Job: close the gap at the back of a machine cell, under the mouth of a magazine that is raised and lowered.

Take the floor as zero height. A 50 mm square rail runs along the bottom, from 165 to 215 mm; the skirt joins its rear face. On the left a post ends the opening. On the right, 1097 mm from that post, a bracket slides up and down and must not be touched. Above the rail the magazine comes down to 370 mm at its lowest, and rises 125 mm from there. Inside the cell, 380 mm from the rail's rear face, folders move, and suction cups come to the magazine's mouth only 70 mm from that face, 590 mm above the floor. An arm must reach neither.

A jack arm, 50 mm wide and as high as the rail, stands straight out of the rail's rear face. Its centre is 931 mm from the left post. People may lean a knee on the skirt. It is fitted to the bare frame and coated with it. We build 60 a year.

A light sheet closes the opening, but its upper edge is free over more than a metre and would flap under a knee. So I bend 2 mm DC01 into an angle: 150 mm upright, with a 25 mm flange turned into the cell along the top. The flange stiffens the edge and gives a leg a rounded bend to meet.

The upright starts at 190 mm, halfway up the rail, which leaves 25 mm of overlap for stitch welds. Its top is at 340 mm, 30 mm under the lowest magazine. The length is 1088 mm, with 3 mm to the post and 6 mm to the sliding bracket.

A notch 60 mm wide and 30 mm high passes the jack arm with 5 mm at each side and above. The cut edges are broken 0.3 mm before coating.

Alone, the skirt does not keep an arm out. With the magazine at its highest, 495 mm, the gap above the skirt is 155 mm, and at its lowest it is still 30 mm. A long gap of 20 to 120 mm asks for 850 mm to whatever moves, and a wider one for more; the folders are 380 mm inside and the suction cups 70 mm. A higher skirt would meet the lowered magazine. So I ask the magazine's designer for an apron, hung 4 mm behind the skirt and reaching 165 mm below the magazine's underside: that laps the skirt by 10 mm at the highest setting. At the lowest the apron ends at 205 mm, so it needs a notch 60 mm wide and 15 mm high over the jack arm. At the highest the top of that notch stands 5 mm above the skirt, which admits no more than a fingertip. The skirt leaves the apron a plain face to pass: its flange turns the other way, and its stitch welds run along the lower edge, 15 mm below the apron's lowest point. The apron is to be 1080 mm long, with its left end 11 mm from the post, to clear the magazine's own slide there.

The apron alone is not enough, for the magazine is open underneath: an arm can come up behind its front cross tube and pass over that tube, under the blanks. So the apron's sheet must be bent back 59 mm above its lower edge, and run on under the front cross tube and up the magazine's slope to the rear one. Three folded channels, 60 mm wide, are to hold it 15 mm below the magazine's rails, so that the sliding guide passes 3 mm above it. It needs a 36 mm hole for the jack's screw, and a slot of 76 by 16 mm for the lug that carries the jack's nut. With the magazine at its highest the screw's end is below that hole, which then admits fingers but no hand, over 250 mm from the cups.

In 2 mm DC01 too, sheet and channels add 23 kg to the magazine. They are to be welded to it before it is coated, and the jack's lug put up through its slot and welded after the sheet. They rise and fall with the magazine, so they belong to its frame, and the model below is of the skirt alone. Until they are fitted an arm can still reach the folders and the cups, and the machine must not run.

The part in CadQuery (millimetres):

```python
"""Rear skirt.

Left and right are as seen from the machine's front. x runs to the right from the middle of the cell, so the left post's face is at -451;
y runs to the rear, with the rail's rear face at 1100; z runs up from the floor.
"""

import cadquery as cq

TUBE = 50
POST_X = 681
REAR_Y = 1075
REAR_FACE = REAR_Y + TUBE / 2
STUB_X = -476
FRAME_BOTTOM = 165
LOW_RAIL_Z, LOW_RAIL_TOP = FRAME_BOTTOM + TUBE / 2, FRAME_BOTTOM + TUBE
SKIN = 2
EDGE_BREAK = 0.3  # on the cut edges of pieces too large to tumble
SKIRT_TOP = 340
GUSSET_OFF = 35
JACK = (480, 1286)


def side(x):
    """The plane at x that is sketched in y and z."""
    return cq.Workplane("YZ", origin=(x, 0, 0))


def bend_radius(t):
    return t if t <= 2 else t + 1 if t < 6 else t + 2


def make_rear_skirt():
    """Closes the lower part of the gap under the magazine's mouth; an apron on the magazine is to pass behind it and close the rest."""
    x0, x1 = STUB_X + TUBE / 2 + 3, POST_X - GUSSET_OFF - 6
    outer = REAR_FACE + SKIN
    r = bend_radius(SKIN) + SKIN
    sheet = (
        side(x0)
        .moveTo(outer, LOW_RAIL_Z)
        .lineTo(outer, SKIRT_TOP - r)
        .tangentArcPoint((outer - r, SKIRT_TOP), relative=False)
        .lineTo(REAR_FACE - 23, SKIRT_TOP)
        .lineTo(REAR_FACE - 23, SKIRT_TOP - SKIN)
        .lineTo(outer - r, SKIRT_TOP - SKIN)
        .tangentArcPoint((REAR_FACE, SKIRT_TOP - r), relative=False)
        .lineTo(REAR_FACE, LOW_RAIL_Z)
        .close()
        .extrude(x1 - x0)
    )

    # the cut edges on both faces of the sheet; the short edges across its thickness stay square
    sheet = (
        sheet.faces("<X or >X or <Y or <Z")
        .edges()
        .filter(lambda e: e.Length() > SKIN + 0.1)
        .chamfer(EDGE_BREAK)
    )

    # the notch round the jack, flared at both faces; the flares run out square at its inner corners
    n0, n1 = JACK[0] - TUBE / 2 - 5, JACK[0] + TUBE / 2 + 5
    top = LOW_RAIL_TOP + 5
    b = EDGE_BREAK
    across = (
        cq.Workplane("XY", origin=(0, 0, LOW_RAIL_Z))
        .polyline([
            (n0 - b, REAR_FACE), (n1 + b, REAR_FACE), (n1, REAR_FACE + b), (n1, outer - b),
            (n1 + b, outer), (n0 - b, outer), (n0, outer - b), (n0, REAR_FACE + b),
        ])
        .close()
        .extrude(top - LOW_RAIL_Z)
    )
    upward = (
        side(n0)
        .polyline([
            (REAR_FACE, LOW_RAIL_Z), (outer, LOW_RAIL_Z), (outer, top + b),
            (outer - b, top), (REAR_FACE + b, top), (REAR_FACE, top + b),
        ])
        .close()
        .extrude(n1 - n0)
    )
    return sheet.cut(across).cut(upward)


result = make_rear_skirt()
```
